This piece carries one shoulder drive of a delta robot between two horizontal plates. Datum: the shoulder axis, and the plane facing the arm; the arm's hub turns 2 mm in front of it.

- Gearbox: mounting face 20 mm behind the plane, pilot Ø110, four M8 threads on Ø130 at 45°.
- Plates: 90 mm above the axis and 96 mm below. Each has M8 clearance holes 10 mm behind the plane, at +65, +18 and −65 mm across; the level arm points to minus. Screws reach 17.5 mm in at most.
- Ø6 dowels, standing 10 mm out: above at +30 and −30, below at −30.
- For zeroing, a Ø6 gauge pin enters the hub at −69, level with the axis. A 3 mm notch at the hub's lowest point needs a mark to stand over.

Loads: 178 Nm peak about the axis, and about 10 kN across it when the arm hits a stop. Dry hall. 600 a year.

The two plates and the gearbox's face leave a flat piece 186 mm high and 20 mm thick, so I mill it from 6061 plate. I make it 160 mm wide, which leaves 25 mm beside the Ø110 bore and 11 mm outside the outer screws.

The bore is led in from the gearbox side. The gearbox screws enter from the arm side, where only 2 mm is free, so their heads are sunk in 8.5 mm counterbores with 11.5 mm left under them.

Both edges get three M8 threads, 20 mm deep. The upper middle one ends about 12 mm short of the bore. If one edge's three screws took the whole 10 kN, each would see 10,000/(3 × 36.6) = 91 MPa. Their uneven spacing and the dowels together let the bracket go in only one way round.

Dowel holes are reamed 0.03 mm under size for a press fit. A Ø6 hole takes the gauge pin, and a groove 3 mm wide and 1 mm deep runs from the bore down to the foot as the zero mark.

The model, in CadQuery:

```python
"""Drive bracket. The shoulder axis is Z, the face toward the arm is z = 0, +Y is up, and the level arm points along -X."""

import math
import cadquery as cq

SHOULDER_R, SHOULDER_Z = 140, 1650
PITCH = {3: 0.5, 4: 0.7, 5: 0.8, 6: 1, 7: 0.75, 8: 1.25, 10: 1.5, 12: 1.75, 20: 1.5, 25: 1.5}
TAP_DRILL = {3: 2.5, 4: 3.3, 5: 4.2, 6: 5, 8: 6.8, 10: 8.5, 12: 10.2, 20: 18.5, 25: 23.5}
CLEAR = {3: 3.4, 4: 4.5, 5: 5.5, 6: 6.6, 8: 9, 10: 11, 12: 13.5}
CBORE = {4: 8, 6: 11, 8: 14, 10: 17}
CBORE_DEPTH = {4: 4.5, 8: 8.5, 10: 10.5}
DRILL_ANGLE = 140
LEAD_IN = 0.5
PIN_PRESS = 0.03  # seats of dowel pins are reamed this much under size
DOWEL = 6
DOWEL_LENGTH = 20
FRAME_HEIGHT = 1900
TUBE = 100
POST_LENGTH = FRAME_HEIGHT - TUBE
PAD_THICK = 15
FLANGE_THICK = 20
BASE_THICK = 25
BRACKET_HEIGHT = 186
FLANGE_TOP = POST_LENGTH - PAD_THICK
BASE_TOP = FLANGE_TOP - FLANGE_THICK
BRACKET_TOP = BASE_TOP - BASE_THICK
BRACKET_FOOT = BRACKET_TOP - BRACKET_HEIGHT
BRACKET_THICK, BRACKET_WIDTH = 20, 160
BRACKET_SCREWS, BRACKET_TAP = [SHOULDER_R + x for x in (-65, -18, 65)], 20  # with the dowels, one way fits
HOLE_DOWEL, SLOT_DOWEL = (SHOULDER_R + x for x in (-30, 30))
ZERO_MARK, ZERO_MARK_DEPTH = 3, 1
GAUGE_PIN, GAUGE_X = 6, 69  # a gauge pin through the bracket into the hub's neck holds the arm level to zero its encoder
GEAR_PILOT = 110
GEAR_PCD = 130


def revolved(points):
    """A closed outline of (radius, z) points, revolved about Z."""
    return cq.Workplane("XZ").polyline(points).close().revolve(360, (0, 0, 0), (0, 1, 0))


def point_length(d):
    return d / 2 / math.tan(math.radians(DRILL_ANGLE / 2))


def tap_drill_depth(m, depth):
    return depth + math.ceil(3 * PITCH[m])


def tapped(m, depth):
    """A blind tapped hole down from z = 0."""
    core, floor = TAP_DRILL[m] / 2, tap_drill_depth(m, depth)
    return revolved([(0, 0), (m / 2, 0), (m / 2, -depth), (core, -depth), (core, -floor), (0, -floor - point_length(2 * core))])


def seat(d, depth):
    """A flat-bottomed bore down from z = 0, with its lead-in."""
    return revolved([(0, 0), (d / 2 + LEAD_IN, 0), (d / 2, -LEAD_IN), (d / 2, -depth), (0, -depth)])


def dowel_seat(dowel=DOWEL, length=DOWEL_LENGTH):
    """The dowel is pressed down to its floor."""
    return seat(dowel - PIN_PRESS, length / 2)


def holes(tool, points, plane):
    """The tool at each point of the plane."""
    return cq.Workplane(plane).pushPoints(points).eachpoint(lambda loc: tool.val().moved(loc), True)


BRACKET_EDGES, BRACKET_DOWELS = (BRACKET_TOP - SHOULDER_Z, BRACKET_FOOT - SHOULDER_Z), ([HOLE_DOWEL, SLOT_DOWEL], [SLOT_DOWEL])

bracket = (
    cq.Workplane("XY")
    .pushPoints([(0, sum(BRACKET_EDGES) / 2)])
    .rect(BRACKET_WIDTH, BRACKET_HEIGHT)
    .extrude(-BRACKET_THICK)
    .pushPoints([(0, 0)])
    .hole(GEAR_PILOT)
    .pushPoints([(-GAUGE_X, 0)])
    .hole(GAUGE_PIN)
    .faces("<Z")
    .edges("%CIRCLE")
    .chamfer(LEAD_IN)
    .polarArray(GEAR_PCD / 2, 45, 360, 4)
    .cboreHole(CLEAR[8], CBORE[8], CBORE_DEPTH[8])
    .center(0, BRACKET_EDGES[1] / 2)  # the hub's notch stands over this mark when the arm is level
    .rect(ZERO_MARK, -BRACKET_EDGES[1])
    .cutBlind(-ZERO_MARK_DEPTH)
)

for y, dowels in zip(BRACKET_EDGES, BRACKET_DOWELS):
    edge = cq.Plane(origin=(0, y, -BRACKET_THICK / 2), xDir=(1, 0, 0), normal=(0, y, 0))
    bracket = bracket.cut(holes(tapped(8, BRACKET_TAP), [(SHOULDER_R - x, 0) for x in BRACKET_SCREWS], edge))
    bracket = bracket.cut(holes(dowel_seat(), [(SHOULDER_R - x, 0) for x in dowels], edge))

result = bracket
```
